A robot vacuum cleaner's right drive wheel hangs on a swing arm, and this part holds and covers that arm on the chassis plate. Take x to the right, y forward and z up from the floor under the machine's middle. The plate's top is at z 20.5 and has three 3.2 mm holes at (124, −39), (73, 30) and (94, 80.5); the deck above is at z 69.5, but ahead of the axle it steps down to z 67 beyond 145 mm from the machine's middle. The arm turns on a 4 mm pin from x 91 to 131 at y 67, z 22.5, with its hub between x 96 and 126. The wheel, 65 by 16, is centred at (115, 0, 32.5) and drops 23°; the motor's sleeve, 31.6 across, then stands at y 40.8. Upward the arm stops at z 66, above the axle, with up to 22 N. A tension spring at x 131.5, z 62.5 pulls with 13 N and hooks on at y −35. A microswitch at (90, 21), its case 12.8 wide, up to z 40 and reaching forward to y 25.9, must feel the motor, which inboard of the sleeve's end at x 98 is 27.7 across and whose lead leaves forward at x 84. Yearly need: 20,000.

One hood can be pivot, spring anchor and both end stops, so I mould it in PC-ABS with 2 mm walls and a 2.8 mm roof. Its plan is narrow round the wheel and wide round the motor. The step between them stands at y 25, where the motor's sleeve meets it at 23° of drop. The roof's underside at z 66 is the upper stop.

The pin lies in two round saddles that open downward. The arm therefore goes in from below, and the chassis plate then shuts the pin in. The spring pulls outside both cheeks, so the outer one takes 13 × 37/33.4 = 14 N. It is 3.6 mm thick against 2.8 at the top and, after the draft, 2.7 against 1.9 at the pin, with more material behind the pin.

The spring hooks over a tongue between two slots in the rear wall, with a rib on each side. The roof is open above the spring for fitting it, and at the front outer corner to clear the deck's step. Notches let the switch's case and lever in and the lead out. Everything draws along z, so the mould needs no slides.

The part in build123d (millimetres):

```python
"""Right wheel housing."""

import math
from functools import cache
from build123d import *

DRAFT = 0.6  # degrees
THIN = 2
BOSS = 6
PILOT = 2.3
SIDES = (1, -1)  # right, left
FLOOR = 20.5
BULKHEAD_TOP = 34
WHEEL_D = 65
AXLE = (0, WHEEL_D / 2)
ARM_X, ARM_PIVOT, ARM_DROP = 124, (67, 22.5), 23
SLEEVE_R = 15.8
BARREL_L = 28
ARM_PIN_X, ARM_PIN_L = 91, 40
SADDLE_R, OUTER_CHEEK_T, OUTER_CHEEK_BACK = 2.1, 3.6, 5  # the pin's saddles; the outer cheek takes the spring's pull behind the pin
EAR = (50, 62.5)
ARM_SPRING_X = 131.5
HOOD_X, HOOD_Y, HOOD_TOP = (77, 104, 141.3), (-35, 76.5), 66  # inside
HOOD_SCREWS = [(124, -39), (73, 30), (94, 80.5)]
DROP_SWITCH, ROOF = (90.4, 20.85, BULKHEAD_TOP, 0), 2.8  # the motor meets the switch in the last quarter of the drop
SWITCH_H = 5.8
STAGES = [(0.5, 12, 48), (0.6, 12, 52), (0.8, 12, 42)]  # module, pinion, wheel


def polar(r, angle, centre=(0, 0)):
    return centre[0] + r * math.cos(math.radians(angle)), centre[1] + r * math.sin(math.radians(angle))


def heading(a, b):
    return math.degrees(math.atan2(b[1] - a[1], b[0] - a[0]))


def lean(height):
    """How far a drafted face leans over that height."""
    return height * math.tan(math.radians(DRAFT))


def centres(module, first, second):
    return module * (first + second) / 2


SECOND = polar(centres(*STAGES[2]), 0, AXLE)
FIRST = polar(centres(*STAGES[1]), 0, SECOND)
MOTOR = polar(centres(*STAGES[0]), 60, FIRST)
DROPPED_MOTOR = polar(math.dist(MOTOR, ARM_PIVOT), heading(ARM_PIVOT, MOTOR) + ARM_DROP, ARM_PIVOT)
HOOD_STOP = round(DROPPED_MOTOR[0] - SLEEVE_R, 1)
FAR = 200  # beyond the body


def rect(x0, x1, y0, y1, r=0):
    with BuildSketch() as sketch:
        with Locations(((x0 + x1) / 2, (y0 + y1) / 2)):
            Rectangle(abs(x1 - x0), abs(y1 - y0))
        if r:
            fillet(sketch.vertices(), r)
    return sketch.sketch


def discs(d, *points, bore=0):
    with BuildSketch() as sketch:
        with Locations(*(points or [(0, 0)])):
            Circle(d / 2)
            if bore:
                Circle(bore / 2, mode=Mode.SUBTRACT)
    return sketch.sketch


def poly(points, r=0):
    area = sum(a[0] * b[1] - a[1] * b[0] for a, b in zip(points, [*points[1:], points[0]]))
    with BuildSketch() as sketch:
        Polygon(*(points if area > 0 else points[::-1]), align=None)
        if r:
            fillet(sketch.vertices(), r)
    return sketch.sketch


def belted(circles, grow=0):
    """The outline of a belt round circles (x, y, r), listed anticlockwise."""
    ring = [(x, y, r + grow) for x, y, r in circles]
    pairs = list(zip(ring, ring[1:] + ring[:1]))
    ways = [heading(a, b) - math.degrees(math.acos((a[2] - b[2]) / math.dist(a[:2], b[:2]))) for a, b in pairs]
    with BuildSketch() as sketch:
        with BuildLine():
            for (a, b), way, onward in zip(pairs, ways, ways[1:] + ways[:1]):
                Line(polar(a[2], way, a), polar(b[2], way, b))
                ThreePointArc(polar(b[2], way, b), polar(b[2], way + (onward - way) % 360 / 2, b), polar(b[2], onward, b))
        make_face()
    return sketch.sketch


def slot(a, b, width):
    return belted([(*a, width / 2), (*b, width / 2)])


PLANES = {"z": (Plane.XY, 1), "x": (Plane.YZ, 1), "y": (Plane.XZ, -1)}


def prism(outline, start, end, along="z", taper=DRAFT):
    """The outline (a sketch or a list of them) drawn from start to end along an axis, its sides leaning in by the draft."""
    plane, sign = PLANES[along]
    way, solids = math.copysign(1, sign * (end - start)), []
    for face in (f for sketch in (outline if isinstance(outline, list) else [outline]) for f in sketch.faces()):
        solid = extrude(Pos(0, 0, sign * start) * face, abs(end - start), (0, 0, way), mode=Mode.PRIVATE).solid()
        if taper:
            solid = solid.draft([f for f in solid.faces() if abs(f.normal_at().Z) < 0.5], Plane((0, 0, sign * start), z_dir=(0, 0, way)), taper)
        solids.append(plane.location * solid)
    return solids if len(solids) > 1 else solids[0]


def pad(outline, start, end, along="z", taper=DRAFT):
    add(prism(outline, start, end, along, taper))


def pocket(outline, start, end, along="z", taper=DRAFT):
    add(prism(outline, start, end, along, taper), mode=Mode.SUBTRACT)


def bore(d, points, start, end, along="z"):
    pocket(discs(d, *points), start, end, along, 0)


def hood_outline(grow=0):
    (inner, wheel, outer), (rear, front) = HOOD_X, HOOD_Y
    return poly([(wheel - grow, rear - grow), (outer + grow, rear - grow), (outer + grow, 58 + grow / 4), (131 + grow * 0.6, front + grow),
                 (inner - grow, front + grow), (inner - grow, HOOD_STOP - grow), (wheel - grow, HOOD_STOP - grow)], 1 + grow / 2)


@cache
def make_right_housing():
    (inner, _, _), (rear, front), (pivot_y, pivot_z) = HOOD_X, HOOD_Y, ARM_PIVOT
    switch_x, _, switch_z, _ = DROP_SWITCH
    with BuildPart() as housing:
        pad(hood_outline(THIN), FLOOR, HOOD_TOP + ROOF)
        pad([slot(p, polar(3.5, way, p), BOSS) for p, way in zip(HOOD_SCREWS, (90, 0, 270))], FLOOR, 29)
        pocket(hood_outline(), FLOOR, HOOD_TOP)
        bore(PILOT, HOOD_SCREWS, FLOOR, 29)
        # cheeks with round saddles for the arm's pin
        pad(rect(ARM_X - BARREL_L - 2.9, ARM_X - BARREL_L - 0.1, pivot_y - 4.5, front + 0.5), HOOD_TOP, FLOOR)
        pad(rect(ARM_X + THIN + 0.1, ARM_X + THIN + 0.1 + OUTER_CHEEK_T, pivot_y - OUTER_CHEEK_BACK, front + 0.5), HOOD_TOP, FLOOR)
        pocket(belted([(*ARM_PIVOT, SADDLE_R), (pivot_y, FLOOR, SADDLE_R + lean(pivot_z - FLOOR))]), ARM_PIN_X, ARM_PIN_X + ARM_PIN_L, "x", 0)
        # open roof over the spring, its ribbed anchor, and the notches for the lead and the drop switch
        pocket(poly([(ARM_X + THIN + 0.5, -FAR), (FAR, -FAR), (FAR, FAR), (112, FAR), (112, front + 3), (ARM_X + THIN + 0.5, 62)]), HOOD_TOP + ROOF, HOOD_TOP, taper=0)
        pocket([rect(ARM_SPRING_X + s * 1.7, ARM_SPRING_X + s * 4.2, rear - 4, rear + 2) for s in SIDES], HOOD_TOP, EAR[1] - 1)
        pad([rect(ARM_SPRING_X + s * 4.6, ARM_SPRING_X + s * 6.6, rear - 0.6, rear + 6) for s in SIDES], HOOD_TOP, FLOOR)
        pocket(rect(inner + 2, inner + 12, 64, front + 4), HOOD_TOP + ROOF, 54)
        pocket(rect(switch_x - 7.2, switch_x + 7.2, HOOD_STOP - 3, HOOD_STOP + 1), FLOOR, switch_z + SWITCH_H + 0.4)
    return housing.part


result = make_right_housing()
```
